A driven arm on a leg brace turns in two ball bearings fixed in a frame. Design the shaft that joins arm and bearings and carries the magnet of an angle sensor. Datum: outer face of the arm's hub, z outward; mm.

- Hub: bore 19, four M3 threads on a 26 circle, outside 42.9.
- Bearings 15 x 28 x 7 fill z = -7.5 to -14.5 and -18 to -25, with a loose spacer between them. A 15 x 1 circlip holds them below.
- Free room ends at z = -29.5 below and 8.5 above.
- Magnet: disc 6 x 3, magnetised across, its top at z = 7.5. Nothing may draw its field aside.
- Load: up to 1.5 kN across the lower bearing, about as much the other way at the upper one. The drive torque goes past the shaft, through the arm.
- It turns back and forth through 125.5°.
- 50 a year.

The magnet rules out ordinary steel, so the shaft is turned from stainless 303, which is close to non-magnetic. Both bearing seats and the locating collar are cut in one chucking and run true to each other.

A flange 33 mm across and 3 mm thick lies on the hub with four screws, and a 19 mm collar below it centres the shaft in the bore. The collar's end, at z = -7.5, is the shoulder for the upper bearing. The seats are 15.012 mm, a light press fit. The circlip's groove lies beyond the lower bearing, where there is no bending.

A 10 mm bore from below saves about 17 g. The two bearing loads, 10.5 mm apart, make 1.5 kN x 10.5 mm = 16 N m, and the hollow section's 266 mm³ brings that to 59 MPa. The bore stops level with the flange's underside, so 4.5 mm of solid metal remains under the magnet. The magnet sits in a 6.1 mm pocket in a short post.

CAD program (OpenSCAD, mm):

```openscad
// Pivot shaft. Stainless, so that it leaves the magnet's field alone. Its origin is the flange's underside.

$fn = 96;
eps = 0.01;

FRAME_Z = 96;
BEARING_BORE = 15;
BEARING_W = 7;
BEARING_GAP = 3.5;
SOCKET_SPIGOT = 1.5;
BEARING_Z = [FRAME_Z + SOCKET_SPIGOT, FRAME_Z + SOCKET_SPIGOT + BEARING_W + BEARING_GAP];
BEARING_TOP = BEARING_Z[1] + BEARING_W;
SHAFT_COLLAR = 19;
SHAFT_FLANGE_D = 33;
SHAFT_FLANGE_T = 3;
SHAFT_SCREW_R = 13;
SHAFT_BORE = 10;
MAGNET_Z = 127;
MAGNET_SEAT = 6.1;
MAGNET_H = 3;
CIRCLIP_GROOVE = 14.3;  // DIN 471 15 x 1
CIRCLIP_T = 1;
HUB_TOP = 122.5;
CLEAR = 3.4;  // M3

seat = (BEARING_BORE + 0.012) / 2;
collar = (SHAFT_COLLAR - 0.03) / 2;
groove = CIRCLIP_GROOVE / 2;
shoulder = BEARING_TOP - HUB_TOP;
clip = BEARING_Z[0] - HUB_TOP;
top = MAGNET_Z + MAGNET_H - HUB_TOP;

// Half the section of the turned piece, as [radius, z].
module section() {
    polygon([
        [0, clip - 2.8],
        [seat - 0.5, clip - 2.8],
        [seat, clip - 2.3],
        [seat, clip - CIRCLIP_T - 0.1],
        [groove, clip - CIRCLIP_T - 0.1],
        [groove, clip],
        [seat, clip],
        [seat, shoulder],
        [collar - 0.4, shoulder],
        [collar, shoulder + 0.4],
        [collar, 0],
        [SHAFT_FLANGE_D / 2, 0],
        [SHAFT_FLANGE_D / 2, SHAFT_FLANGE_T],
        [5, SHAFT_FLANGE_T],
        [5, top],
        [0, top]
    ]);
}

module shaft() {
    difference() {
        rotate_extrude() section();

        // magnet seat
        translate([0, 0, top - MAGNET_H])
            cylinder(d = MAGNET_SEAT, h = MAGNET_H + eps);

        // bore, from the lower end up to the flange's underside
        translate([0, 0, clip - 2.8 - eps])
            cylinder(d = SHAFT_BORE, h = 2.8 - clip + eps);

        // flange screws
        for (k = [0:3])
            rotate([0, 0, 45 + 90 * k])
                translate([SHAFT_SCREW_R, 0, -eps])
                    cylinder(d = CLEAR, h = SHAFT_FLANGE_T + 2 * eps);
    }
}

shaft();
```
